When a child holds a toy robot's legs, its drive has to slip at about 0.10 N·m, and this piece is the driven half of that clutch. It sits on a steel shaft of 4 mm hexagon and turns with it. On one side is an acetal gear, loose on the shaft, with six radial grooves in its face. They run from 3.2 to 6.8 mm radius, are 0.75 mm deep, 2.1 wide at the face and 0.6 at the bottom. On the other side, 2.0 mm from the gear's face, a clip on the shaft takes the thrust. A spring presses the gear this way with 12.4 N when it has lifted fully. There is room to a radius of 9 mm, with grease from the gearbox. Volume is 100,000 a year.

The slip torque comes from spring force, radius and flank angle. Six ridges, 0.65 mm high, narrow from 2.0 mm at the root to 0.7 at the crest, so each flank rises 0.65 mm over 0.65: 45°. Ridges and grooves keep one width along their length, so as they turn against each other they touch at the ridges' outer ends, at a radius of 6.4 mm. With a friction of about 0.12, for greased nylon on acetal, 12.4 N x 6.4 mm x 1.27 = 0.10 N·m. Dry, at 0.25, it would be 0.13 N·m. Friction is the uncertain part, so the torque has to be tested.

The disc is moulded in PA6, because nylon slips evenly on the acetal gear. It is 13.2 mm across and 2.0 thick, which fills the space between gear and clip. The ridges are 0.1 mm lower than the grooves are deep, so the flat faces meet and the ridges don't bottom.

A hexagon bore of 4.04 mm slides onto the shaft and carries the torque without a key. Its lead-in is on the clip's side.

The model, in CadQuery:

```python
"""Clutch disc. It slips onto the hexagon, and the spring holds it against an E-clip."""

import math
import cadquery as cq

CRANK_CLIP = (3.2, 7, 0.6)
OUTPUT_X = 5.9
OUTPUT_FACE = 3
HEX = 4
CLUTCH_H = 0.65
CRANK_GROOVE_X = 10.8
CRANK_GROOVE_W = 0.7
CLUTCH_X = CRANK_GROOVE_X + CRANK_GROOVE_W - CRANK_CLIP[2]  # the clips' inner faces


def ridges(count, r0, r1, z, way, high, crest, root, first=0):
    """Radial ridges with sloping flanks, standing on the plane z: the teeth of a slip clutch."""
    section = [(-root / 2, z), (root / 2, z), (crest / 2, z + way * high), (-crest / 2, z + way * high)]
    ridge = cq.Workplane("YZ", origin=(r0, 0, 0)).polyline(section).close().extrude(r1 - r0)
    return [ridge.rotate((0, 0, 0), (0, 0, 1), first + 360 * k / count) for k in range(count)]


def hexagon_bore(flats, mouth, end):
    """A hexagon hole along Z, with a lead-in at its mouth."""
    way = math.copysign(1, end - mouth)
    corners = 1 / math.cos(math.pi / 6)
    return (
        cq.Workplane("XY", origin=(0, 0, mouth))
        .polygon(6, (flats + 0.7) * corners)
        .workplane(offset=0.5 * way)
        .polygon(6, flats * corners)
        .workplane(offset=end - mouth - 0.5 * way)
        .polygon(6, flats * corners)
        .loft(ruled=True)
    )


high = CLUTCH_X - OUTPUT_X - OUTPUT_FACE
disc = cq.Workplane("XY").circle(6.6).extrude(high)
for ridge in ridges(6, 3.5, 6.4, 0, -1, CLUTCH_H, 0.7, 2.0):
    disc = disc.union(ridge)
disc = disc.cut(hexagon_bore(HEX + 0.04, high, 0))

result = disc
```
